The driver's handle screws into this part, which turns its swing into the slide of a valve spool. All heights are from the pivot, a 6 mm pin across the lever between cheeks 14.4 mm apart.

The spool's axis lies 23 mm below. The spool is 16 mm thick, has a 9 mm cross hole to receive the lever, and must move 5 mm each way against a spring that reaches 168 N. The handle has an M8 stud and is 180 mm long beyond it. It must fit either upright or pointing outward along the spool, one at a time. Normal effort is at most 40 N at its end, and a 100 N push must do no harm.

A rubber boot with an 11.3 mm hole grips the lever from 14.5 to 18.3 mm up. Expect rain and mud. We need 6,000 a year.

A ball end can slide and tilt in the spool's hole without binding. I set its centre 19 mm below the pivot, so 5 mm of stroke takes asin(5/19) = 15.3°. At 8.85 mm it has 0.15 mm of play.

The effort is 168 × 19 / 218.5 = 15 N upright and 17 N with the handle outward. A 100 N push gives 100 × 218.5 / 18.3 = 1.2 kN at the ball. The 6 mm leg then bends at about 230 MPa, which suits quenched and tempered 42CrMo4. The ball is induction hardened against wear and the lever zinc plated.

It is turned from 16 mm square bar, so the head keeps its flats. The two M8 sockets cross inside the head, since only one is used; that holds the head to 20 mm. The 12 mm neck stretches the boot's hole by 0.7 mm.

The model, in OpenSCAD:

```openscad
// Lever.

$fn = 96;
eps = 0.01;

M8 = [8, 1.25, 6.8];
POINT = 140;  // drill point
ROOT_R = 0.5;  // in the shoulder between neck and head
PIN_D = 6;
PIN_RUN = PIN_D + 0.03;  // reamed in cheeks and lever; the pin slips in and the boot keeps it there
HEAD = 16;
HEAD_Z = [18.5, 38.5];
HEAD_CORNER = [2, 3.5];
SIDE_SOCKET_Z = 28.5;
HANDLE_MOUTH = 10;
HANDLE_TAP = 14;
HANDLE_DRILL = 16.5;
ARM = 19;
BALL_D = 8.85;
LEG_D = 6;
HUB_D = 14;
HUB_Z = 5;
NECK_D = 12;
NECK_Z = 10;

// A round piece about Z, from [radius, height] corners.
module spun(corners) {
    rotate_extrude() polygon(corners);
}

// Height of a drill's cone.
function point(d) = d / 2 / tan(POINT / 2);

// A blind tapped hole with a 90 degree mouth, down from the origin.
module tapped(thread, tap, drill, mouth) {
    r = thread[0] / 2;
    core = thread[2] / 2;
    spun([[0, eps], [mouth / 2 + eps, eps], [r, r - mouth / 2], [r, -tap], [core, -tap], [core, -drill],
          [0, -drill - point(2 * core)]]);
}

// A plain hole with a 90 degree mouth, down from the origin.
module countersunk(d, mouth, depth) {
    r = d / 2;
    spun([[0, eps], [mouth / 2 + eps, eps], [r, r - mouth / 2], [r, -depth], [0, -depth]]);
}

LEG_Z0 = -ARM + sqrt(BALL_D * BALL_D - LEG_D * LEG_D) / 2;  // where the leg leaves the ball
HEAD_R = HEAD / 2 - 0.3;

// the round edge between neck and head
neck_root = [for (a = [180:-7.5:90])
    [NECK_D / 2 + ROOT_R * (1 + cos(a)), HEAD_Z[0] - ROOT_R * (1 - sin(a))]];

LEVER_SHANK = concat(
    [[LEG_D / 2, -ARM], [LEG_D / 2, LEG_Z0 + 1], [HUB_D / 2 - 1, -HUB_Z - 1], [HUB_D / 2, -HUB_Z],
     [HUB_D / 2, HUB_Z], [NECK_D / 2, NECK_Z]],
    neck_root,
    [[HEAD_R, HEAD_Z[0]], [HEAD_R + 4, HEAD_Z[0] + HEAD_CORNER[0]]]
);
LEVER_CROWN = [[HEAD_R + 4, HEAD_Z[1] - HEAD_CORNER[1]], [HEAD_R, HEAD_Z[1]]];

module lever() {
    difference() {
        union() {
            intersection() {
                spun(concat([[0, -ARM]], LEVER_SHANK, LEVER_CROWN, [[0, HEAD_Z[1]]]));
                cube([HEAD, HEAD, 2 * (HEAD_Z[1] + eps)], center = true);
            }
            translate([0, 0, -ARM]) sphere(d = BALL_D);
        }
        translate([0, 0, HEAD_Z[1]])
            tapped(M8, HANDLE_TAP, HANDLE_DRILL, HANDLE_MOUTH);
        translate([HEAD / 2, 0, SIDE_SOCKET_Z])
            rotate([0, 90, 0])
                countersunk(M8[0], HANDLE_MOUTH, HEAD + eps);
        rotate([90, 0, 0])
            cylinder(d = PIN_RUN, h = HEAD, center = true);
    }
}

lever();
```
